Twelve times a year we need the body of a switchgear box, 400 mm wide, 390 high and 140 deep, that rides on a crane attachment in scale dust and blown rain; a separate lid and a door frame close its top and front. From the middle of the rear bottom edge, two 360 mm rails take M5 screws 171 mm either side at heights of 135 and 275, with switchgear up to 130 mm deep, and M6 feet screws sit 177 either side, 25 and 120 forward. M20 cable glands enter the floor at (sideways, forward) -79, 55; -25, 55; 115, 22; 152, 22 and the right wall at (forward, up) 45, 31; 80, 31; 115, 31; 120, 140, where a receiver takes M5 screws at 92, 210 and 92, 300 and a brace M8 screws at 15, 30 and 15, 315, while a stop button and lamp for 22 mm holes go in the left wall at 40, 210 and 70, 343.

Rain and dust call for few seams and a sheet that doesn't depend on paint at its many holes. I take 1.5 mm stainless steel 304 and fold the back, both sides and the floor from one blank, so only the two lower corners need closing by weld. Top and front stay open for the lid and the door frame.

All holes are laser-cut in the flat, which adds little cost and needs no tooling at 12 a year. The folds have an outer radius of 3.75 mm, with 0.5 mm of relief where those of floor and sides meet. If floor and sides ended there too, 4.25 mm short of the outer corner, 3.9 mm would stay open between their inner edges, too wide to weld cleanly in 1.5 mm sheet. Beyond the folds, the floor's two ends and the sides' lower edges therefore each run on by 2.55 mm. That keeps 0.2 mm each way free for folding, and leaves a seam 0.3 mm wide. Only at the back, where the folds end, does a hole of about 4 mm remain in each corner, which the welder fills over a copper bar.

The gland holes are 20.5 mm, and the holes for button and lamp 22.5 mm. Behind the front, 130 mm of switchgear on a 1.5 mm back leaves 8.5 mm of the depth. The brace's holes lie 15 mm from the back, where the fold stiffens the wall.

CAD program (build123d, mm):

```python
"""Cabinet. Drawn lying on its back: x runs to the right, y up and z forward, and the middle of the rear bottom edge lies at (25, 205, 0).
The lists of holes in floor and walls count forward as minus, from the back at -360, and heights from a floor at 205."""

from build123d import *

FRAME_Y0 = -710
FRAME_Y1 = 490
CROSS_T = 40
POST_Y = 115
POST_HALF = 225
CROSS_Y = (FRAME_Y0 + CROSS_T / 2, -POST_Y - CROSS_T / 2, POST_Y + CROSS_T / 2, FRAME_Y1 - CROSS_T / 2)
THIN = 1.5
PAN_TOP = 205
CAB_W, CAB_H, CAB_D, CAB_BACK = 400, 390, 140, -360
CAB_X0 = POST_HALF - CAB_W
CAB_X = POST_HALF - CAB_W / 2
CAB_TOP = PAN_TOP + CAB_H
CAB_FEET = [(x, y) for x in (-152, 202) for y in (-385, -480)]
FLOOR_WAYS = [(-54, -415), (0, -415), (140, -382), (177, -382)]
SIDE_WAYS = [(-475, 236), (-440, 236), (-405, 236), (-480, 345)]
RAILS_Z = (480, 340)
RAIL_SCREW_X = 171
STAY_W = 30
STAY_LOW, STAY_TOP, STAY_FOOT = STAY_SCREWS = complex(CAB_BACK - STAY_W / 2, 235), complex(CAB_BACK - STAY_W / 2, 520), complex(CROSS_Y[1], 270)
RECEIVER, RECEIVER_SCREW, STOP_BUTTON, SIGNAL_LAMP = (-452, 460), 45, (-400, 415), (-430, 548)
GLAND_D = 20
SEAM = 0.2  # left each way between floor and sides, for folding and the weld
CLEAR = {4: 4.5, 5: 5.5, 6: 6.6, 8: 9, 10: 11, 12: 13.5, 16: 17.5}


def xy(point):
    return point.real, point.imag


AXES = {"+Z": ((1, 0, 0), (0, 0, 1)), "-Z": ((1, 0, 0), (0, 0, -1)), "-Y": ((1, 0, 0), (0, -1, 0)), "+Y": ((1, 0, 0), (0, 1, 0)), "+X": ((0, 1, 0), (1, 0, 0)), "-X": ((0, -1, 0), (-1, 0, 0))}


def at(x, y, z, axis="+Z", turn=0):
    """A place whose own z points along the axis, turned about it."""
    return Location(Plane((x, y, z), *AXES[axis])) * Rot(0, 0, turn)


DOWN = (Align.CENTER, Align.CENTER, Align.MAX)


def block(x0, x1, y0, y1, z0, z1, mode=Mode.ADD):
    with Locations(((x0 + x1) / 2, (y0 + y1) / 2, (z0 + z1) / 2)):
        Box(abs(x1 - x0), abs(y1 - y0), abs(z1 - z0), mode=mode)


def drilled(places, d, depth):
    with Locations(*places):
        Cylinder(d / 2, depth, align=DOWN, mode=Mode.SUBTRACT)


def through(points, d, thickness):
    drilled([(x, y, thickness) for x, y in points], d, thickness)


def setback(t):
    """The outer radius of a bend: 1.5 t inside, 2.5 t in plate."""
    return (2.5 if t < 6 else 3.5) * t


def flange(a, b, t, height, height_b=None, up=True, angle=90):
    """Folds a flange from the edge a to b of a flat that lies to its left, between z = 0 and t. Heights are outside sizes."""
    a, b, outer, side = Vector(*a), Vector(*b), setback(t), 1 if up else -1
    along = (b - a).normalized()
    out = along.cross(Vector(0, 0, 1))
    edge = Plane((a + b) / 2 + Vector(0, 0, t / 2), along, out)
    hinge = Axis(a + Vector(0, 0, outer if up else t - outer), along * -side)
    with BuildSketch(edge) as section:
        Rectangle((b - a).length, t)
    revolve(section.sketch, hinge, angle)
    with BuildSketch() as leg:
        Polygon(a, a + out * (height - outer), b + out * ((height_b or height) - outer), b, align=None)
    extrude(leg.sketch.rotate(hinge, angle), t, dir=Vector(0, 0, 1).rotate(Axis((0, 0, 0), hinge.direction), angle))


s = setback(THIN)
x0, x1, z0 = CAB_X0 + s, POST_HALF - s, PAN_TOP + s

def side(points, x=POST_HALF, axis="+X"):
    return [at(x, z, CAB_BACK - y, axis) for y, z in points]

with BuildPart() as part:
    block(x0, x1, z0, CAB_TOP, 0, THIN)
    flange((x1, z0 + 0.5), (x1, CAB_TOP), THIN, CAB_D)
    flange((x0, CAB_TOP), (x0, z0 + 0.5), THIN, CAB_D)
    flange((x0 + 0.5, z0), (x1 - 0.5, z0), THIN, CAB_D)
    # Beyond the folds, floor and sides run on to the seams in the lower corners
    block(CAB_X0 + THIN + SEAM, POST_HALF - THIN - SEAM, PAN_TOP, PAN_TOP + THIN, s, CAB_D)
    for x in (CAB_X0, POST_HALF - THIN):
        block(x, x + THIN, PAN_TOP + THIN + SEAM, CAB_TOP, s, CAB_D)
    through([(CAB_X + k * RAIL_SCREW_X, z) for k in (-1, 1) for z in RAILS_Z], CLEAR[5], THIN)
    drilled([at(x, PAN_TOP, CAB_BACK - y, "-Y") for x, y in CAB_FEET], CLEAR[6], THIN)
    drilled([at(x, PAN_TOP, CAB_BACK - y, "-Y") for x, y in FLOOR_WAYS] + side(SIDE_WAYS), GLAND_D + 0.5, THIN)
    drilled(side([(RECEIVER[0], RECEIVER[1] + k * RECEIVER_SCREW) for k in (-1, 1)]), CLEAR[5], THIN)
    drilled(side(map(xy, (STAY_LOW, STAY_TOP))), CLEAR[8], THIN)
    drilled(side([STOP_BUTTON, SIGNAL_LAMP], CAB_X0, "-X"), 22.5, THIN)  # IEC 60947-5-1 panel hole

result = part.part
```
